Inside a robot's neck, a soft silicone skin is backed by a 5 mm foam sleeve. When the head turns, the skin tends to fold inward. A stiffener is wanted low in the neck to keep the skin's section round.

- Datum: the yaw axis at table height, y to the rear.
- It lies between skin and foam, against the skin's inner face. That face is round, with radius 46 at z = 436 (centre y = 1.5) and 44.5 at z = 455 (y = 0).
- It crosses the axis at z = 447 and rises 9° toward the nape, to follow the neck's bend.
- It must leave foam behind it, and must not show through the skin.
- The neck twists by up to 45° each way; the stiffener floats with it and has no fixing of its own.
- Needed: 60 a year.

A closed hoop keeps a section round from all sides, where a split one would open at its gap. This one is 2 mm thick and 4 mm high. It leaves 3 mm of the foam behind it, and it is low enough to lean with the skin as the neck twists.

The neck tapers here and its centre shifts, so a plain ring cut from tube would touch only in places. The hoop's outer face follows the skin's inner face along the 9° slope, without a step. Sintered PA12 gives that shape directly, and is light and tough enough to be sprung into the foam.

It shapes the skin and is no load-bearing ring: a pinch of 1 N across it flattens it by nearly 3 mm. Whether that is stiff enough against folds must be tried in a moving neck.

CAD program (FreeCAD, mm):

```python
"""Lower neck rib, in its place: z counts from the table, y from 10 mm in front of the yaw axis."""

import math
import FreeCAD as App
import Part
from FreeCAD import Vector


def cos(angle):
    return math.cos(math.radians(angle))


NECK_Y = 10  # the yaw axis
SKIN = 3  # thickness; poured platinum silicone, Shore 00-30
NECK_ROWS = [(412, 53, -39), (422, 51.5, -38.5), (436, 49, -37.5), (455, 47.5, -37.5), (475, 47, -37), (515, 47, -37), (523, 51, -41), (548, 54, -44)]  # z, radius, front y
NECK_WAIST = NECK_ROWS[4][0]
NECK_RIB = (2, -2, 2)
NECK_RIBS = [(447, 9), (475, 19)]
WELL_Z = NECK_ROWS[0][0]
UP = Vector(0, 0, 1)


def steps(first, last, count):
    return [first + (last - first) * k / (count - 1) for k in range(count)]


def row_at(rows, x):
    """A table's values at x, on a smooth curve that never overshoots them."""
    x = min(max(x, rows[0][0]), rows[-1][0])
    k = min(sum(r[0] <= x for r in rows), len(rows) - 1) - 1
    h = rows[k + 1][0] - rows[k][0]
    t, values = (x - rows[k][0]) / h, []
    for i in range(1, len(rows[0])):
        rates = [(rows[j + 1][i] - rows[j][i]) / (rows[j + 1][0] - rows[j][0]) for j in (max(k - 1, 0), k, min(k + 1, len(rows) - 2))]
        p, q = (2 * a * b / (a + b) if a * b > 0 else 0 for a, b in zip(rates, rates[1:]))
        values.append((1 + 2 * t) * (1 - t) ** 2 * rows[k][i] + t * (1 - t) ** 2 * h * p + t * t * (3 - 2 * t) * rows[k + 1][i] + t * t * (t - 1) * h * q)
    return values


def neck_body(depth):
    """The neck, so far under its surface: it sweeps in from the hem to its waist."""
    sections = []
    for z in steps(WELL_Z - 0.5, NECK_WAIST, 5):
        r, front = row_at(NECK_ROWS, z)
        section = Part.Wire([Part.makeCircle(r - depth)])
        section.Placement = App.Placement(Vector(0, front + r, z), App.Rotation(UP, 80))
        sections.append(section)
    return Part.makeLoft(sections, True, False, False, 8)


def neck_slab(level, low, high):
    """All between two sloping planes, so far above a level."""
    z, slope = level
    slab = Part.makeBox(200, 200, (high - low) * cos(slope), Vector(-100, -100, low * cos(slope)))
    # Across the neck, rising toward the nape
    place = App.Placement(Vector(0, NECK_Y, z), App.Rotation(Vector(1, 0, 0), slope))
    return slab.transformed(place.toMatrix())


def neck_band(level, wall, low, high):
    """A hoop that lies against the inside of the neck skin."""
    return neck_body(SKIN).common(neck_slab(level, low, high)).cut(neck_body(SKIN + wall))


result = neck_band(NECK_RIBS[0], *NECK_RIB)
Part.show(result)
```
